- Closes the gear case in the right suspension arm of a robot vacuum, and carries one end of the axle and of each gear pin.
- Datum: the wheel's axis at the joint with the case; x forward, y up, z outboard.
- The axle ends in a 3 mm journal that reaches z 2.5. It runs in a 3 x 6 x 3 mm bronze bush and loads it with 58 N. The output gear's face is at z -0.5.
- Gear pins, 2 mm, end at z 2.3: (12.6, -8.5), (26.9, -10.3), (40.1, -4.6). The gears on them end at z -0.5, -6.0 and -9.5, and need 0.2 to 0.3 mm of play toward the lid.
- The arm turns on a fixed 4 mm pin at (58, -15). The lid bears its outer end, with up to 27 N.
- Case bosses for 2.2 mm screws: (-15.1, -2.7), (25.0, 19.0), (48.3, -17.6).
- The case's rim is 1.5 mm wide. Its outside is a belt laid round circles of 13.7 mm radius about the axle, the gear pins and the motor's shaft at (49.0, 6.7).
- A fixed wall stands at z 5.1, or 5.3 at the pivot.
- Grease inside, dust and hair outside. 300,000 a year.

The lid is a bearing plate more than a cover, so it gets the stiffness of glass-filled nylon, PA6-GF30. It is moulded with its parting at the joint face.

The plate is 1.8 mm thick, too thin to hold pins or bush. Bosses carry them instead. Inside, 4.4 mm posts reach down to z = -0.25, -5.75 and -9.25, which leaves each gear 0.25 mm of play on this side and supports its pin close to the teeth. Small bosses outside let the pins stand 2.3 mm past the joint.

The bronze bush is pressed into a 5.92 mm seat. The 58 N spread over 6 x 3 mm is 3.2 MPa on the nylon. Its boss rises to z = 4.2, 0.9 mm short of the wall.

Toward the pivot the plate widens into an arm. It ends in a bearing of 4.2 mm bore and 4.9 mm length, which stops 0.4 mm from the wall. Three 2.5 mm holes pass the screws.

The part in build123d (millimetres):

```python
"""Right arm lid. Here z = 0 is the outside of the case's wall that carries the motor; the joint face, the brief's z = 0, is at z = 18.3."""

from math import acos, atan2, ceil, cos, degrees, dist, pi, radians, sin, tan
from build123d import *

SKIN = 1.8
DRAFT = 1
LEAD_IN = 0.3
SMALL_CLEAR = 2.5
SMALL_BOSS = 5
PRESS = 0.08  # of steel and bronze in a moulding; each such piece is also knurled or shut in
FINE, COARSE, SHIFT, BACKLASH = 0.6, 0.8, 0.3, 0.12
PINION_Z = 12
WHEEL_Z = 36
OUTPUT_Z = 26
BRUSH_Z = 38
FACE, LEVEL, OUTPUT_FACE, FIRST_LEVEL, END_FLOAT = 3, 3.5, 5, 2.3, 0.25
WEB_RECESS = 1.2
PIN_FLOOR = 0.6
FINE_CD, COARSE_CD = FINE * (PINION_Z + WHEEL_Z) / 2, COARSE * (PINION_Z + OUTPUT_Z) / 2
CASE_R = 14
EAR_R = 15.3
GEAR_PIN = 2
JOURNAL_L = 3
SMALL_BUSH_D = 6
MOTOR_HOLES = 17
TRACK = 236
WHEEL_R = 35
WHEEL_W = 20
ARM_X = TRACK / 2 + WHEEL_W / 2 + 1
PIVOT_Y = -58
PIVOT_Z = 20
PIVOT_D = 4
WELL_OUT = 152.6
BRUSH_GEAR_Z = 10.4


def polar(r, angle, centre=(0, 0)):
    return (centre[0] + r * cos(radians(angle)), centre[1] + r * sin(radians(angle)))


def heading(a, b):
    return degrees(atan2(b[1] - a[1], b[0] - a[0]))


def lean(height, draft=DRAFT):
    return abs(height) * tan(radians(draft))


def disc(r, at=(0, 0)):
    with BuildSketch() as sketch:
        with Locations(at):
            Circle(r)
    return sketch.sketch


def polygon(points, r=0):
    """Corners are rounded by r, or by a point's third number."""
    with BuildSketch() as sketch:
        corners = [p[:2] for p in points]
        clockwise = sum(a[0] * b[1] - a[1] * b[0] for a, b in zip(corners, corners[1:] + corners[:1])) < 0
        Polygon(*(corners[::-1] if clockwise else corners), align=None)
        for p in points:
            if radius := p[2] if len(p) > 2 else r:
                fillet(sketch.vertices().sort_by_distance((*p[:2], 0))[0], radius)
    return sketch.sketch


def hull(*circles):
    """The outline of a belt laid round circles (centre, radius)."""
    reach = lambda c, a: c[0][0] * cos(radians(a)) + c[0][1] * sin(radians(a)) + c[1]
    outer = [max(circles, key=lambda c: reach(c, a)) for a in range(360)]
    ring = [c for c, before in zip(outer, outer[-1:] + outer) if c != before]
    normals = [heading(a[0], b[0]) - degrees(acos((a[1] - b[1]) / dist(a[0], b[0]))) for a, b in zip(ring, ring[1:] + ring[:1])]
    with BuildSketch() as sketch:
        with BuildLine():
            for (centre, r), after, start, end in zip(ring, ring[1:] + ring[:1], normals[-1:] + normals, normals):
                CenterArc(centre, r, start, (end - start) % 360)
                Line(polar(r, end, centre), polar(after[1], end, after[0]))
        make_face()
    return sketch.sketch


def toothed(module, teeth, shift):
    """A 20 degree involute gear with a tooth on +x."""
    pitch, pressure = module * teeth / 2, radians(20)
    base, tip, root = pitch * cos(pressure), pitch + module * (1 + shift), pitch - module * (1.25 - shift)
    involute = lambda a: tan(a) - a
    thick = module * (pi / 2 + 2 * shift * tan(pressure)) - BACKLASH / 2
    half = lambda r: degrees(thick / 2 / pitch + involute(pressure) - involute(acos(min(base / r, 1))))
    step, radii = 360 / teeth, (root, (root + tip) / 2, tip)
    edges = []
    for k in range(teeth):
        rise, fall = ([polar(r, k * step + side * half(r)) for r in radii] for side in (-1, 1))
        edges += [Edge.make_three_point_arc(*rise), Edge.make_line(rise[2], fall[2]), Edge.make_three_point_arc(*fall[::-1]), Edge.make_line(fall[0], polar(root, (k + 1) * step - half(root)))]
    return Face(Wire(edges))


def prisms(outlines, z0, z1, draft=0, plane=Plane.XY):
    """Each outline at its full size on z0, narrowing by the draft toward z1."""
    way = plane.z_dir * (z1 - z0)
    faces = [plane.offset(z0) * face for outline in (outlines if isinstance(outlines, list) else [outlines]) for face in outline.faces()]
    faces = [face if face.normal_at().dot(way) > 0 else -face for face in faces]
    return [Solid.extrude_taper(face, way, draft) if draft else Solid.extrude(face, way) for face in faces]


def pad(outlines, z0, z1, draft=0, plane=Plane.XY):
    add(prisms(outlines, z0, z1, draft, plane))


def pocket(outlines, z0, z1, draft=0, plane=Plane.XY):
    add(prisms(outlines, z0, z1, draft, plane), mode=Mode.SUBTRACT)


def posts(points, d, z0, z1, draft=DRAFT):
    """Round posts from z0, d across at their tip z1."""
    pad([disc(d / 2 + lean(z1 - z0, draft), p) for p in points], z0, z1, draft)


def bores(points, d, z0, z1, draft=0, plane=Plane.XY):
    pocket([disc(d / 2, p) for p in points], z0, z1, draft, plane)


def seats(points, d, z0, z1):
    """Bores with a lead-in at their mouth z0."""
    r, lead = d / 2, LEAD_IN if z1 > z0 else -LEAD_IN
    add([spun([(0, z0), (r + LEAD_IN, z0), (r, z0 + lead), (r, z1), (0, z1)], p) for p in points], mode=Mode.SUBTRACT)


def spun(profile, at=(0, 0), r=0):
    """A profile of (radius, z) revolved about the upright through a point."""
    return Solid.revolve(Plane((*at, 0), (1, 0, 0), (0, -1, 0)) * polygon(profile, r).face(), 360, Axis((*at, 0), (0, 0, 1)))


class Train:
    """A spur train in its case. The output is at the origin, the motor on the outside of the wall z = 0, the lid above.
    stages, from the output back to the motor: (cluster, distance, heading, level). ears: (axis, heading, distance if not the usual).
    nose: the output is the side brush's large, thin gear, which lies in a low nose outside the tub."""

    def __init__(self, stages, motor_heading, ears, hand=1, nose=False):
        side = lambda angle: angle if hand > 0 else 180 - angle
        self.gears, at = [], (0, 0)
        for cluster, distance, angle, level in stages:
            at = polar(distance, side(angle), at)
            self.gears.append((cluster, at, FIRST_LEVEL + level * LEVEL))
        self.motor = polar(FINE_CD, side(motor_heading), at)
        self.motor_turn = side(motor_heading) + 90
        self.motor_screws = [polar(k * MOTOR_HOLES / 2, self.motor_turn, self.motor) for k in (1, -1)]
        self.pins = [at for _, at, _ in self.gears]
        self.axes = [(0, 0), *self.pins, self.motor]
        self.ears = [polar(reach[0] if reach else EAR_R, side(angle), self.axes[k]) for k, angle, *reach in ears]
        self.output_z = self.gears[0][2] + LEVEL
        self.rim = self.output_z + OUTPUT_FACE + 2 * END_FLOAT
        self.top = self.rim + SKIN
        self.pin_l = 2 * ceil((self.top - PIN_FLOOR - 0.1) / 2)  # 2 or more in case and lid
        self.tub = self.axes[1:] if nose else self.axes
        self.output = ("Brush gear", BRUSH_Z, BRUSH_GEAR_Z) if nose else ("Output gear", OUTPUT_Z, self.output_z)

    def outline(self, r):
        return hull(*[(p, r) for p in self.tub])


FOUR_STAGES = lambda a, b, c: [("Coarse cluster", COARSE_CD, a, 2), ("Fine cluster", FINE_CD, b, 1), ("Fine cluster", FINE_CD, c, 0)]
WHEEL_TRAINS = {hand: Train(FOUR_STAGES(214, 187, 157), 128, [(0, -10), (4, 27, 27), (3, 238)], hand) for hand in (1, -1)}  # 58.5 : 1


def gear_lid(train, journal=True):
    """Features of every gear lid: plate, ears, pin posts, and the seat of the bush on the output's journal."""
    pad([train.outline(CASE_R - lean(train.rim)), *[disc(SMALL_BOSS / 2, p) for p in train.ears]], train.rim, train.top)
    floor = PIN_FLOOR + train.pin_l + 0.1
    posts(train.pins, 4.4, train.top, floor + PIN_FLOOR)
    for cluster, at, z in train.gears:
        tip = z + FACE + (LEVEL if cluster == "Fine cluster" else OUTPUT_FACE + 0.5) + END_FLOAT
        posts([at], 4.4, train.rim, tip)
        seats([at], GEAR_PIN + 0.05, tip, floor)
    bores(train.ears, SMALL_CLEAR, train.rim, train.top)
    if journal:
        thrust = train.rim - END_FLOAT
        posts([(0, 0)], 9, train.rim, thrust)
        posts([(0, 0)], 10, train.top, train.top + 2.4)
        seats([(0, 0)], SMALL_BUSH_D - PRESS, thrust, thrust + JOURNAL_L + 0.2)


def cluster(module, width):
    with BuildPart() as part:
        pad(toothed(FINE, WHEEL_Z, -SHIFT), 0, FACE)
        pad(toothed(module, PINION_Z, SHIFT), FACE, FACE + width)
        add(spun([(0, 0), (8.4, 0), (8.3, WEB_RECESS), (0, WEB_RECESS)]), mode=Mode.SUBTRACT)  # evens the web, and takes the pin's post
        seats([(0, 0)], GEAR_PIN + 0.2, WEB_RECESS, FACE + width)
    return part.part


def arm_point(hand, y, z):
    return (hand * y, z - WHEEL_R)


hand = -1

train, pivot = WHEEL_TRAINS[hand], arm_point(hand, PIVOT_Y, PIVOT_Z)
with BuildPart() as part:
    pad(hull((pivot, 4.3), (train.pins[-1], 9), (train.motor, 9)), train.rim, train.top)
    posts([pivot], 8, train.top, WELL_OUT - 0.4 - ARM_X)
    gear_lid(train)
    seats([pivot], PIVOT_D + 0.2, WELL_OUT - 0.4 - ARM_X, train.rim)

result = part.part
```
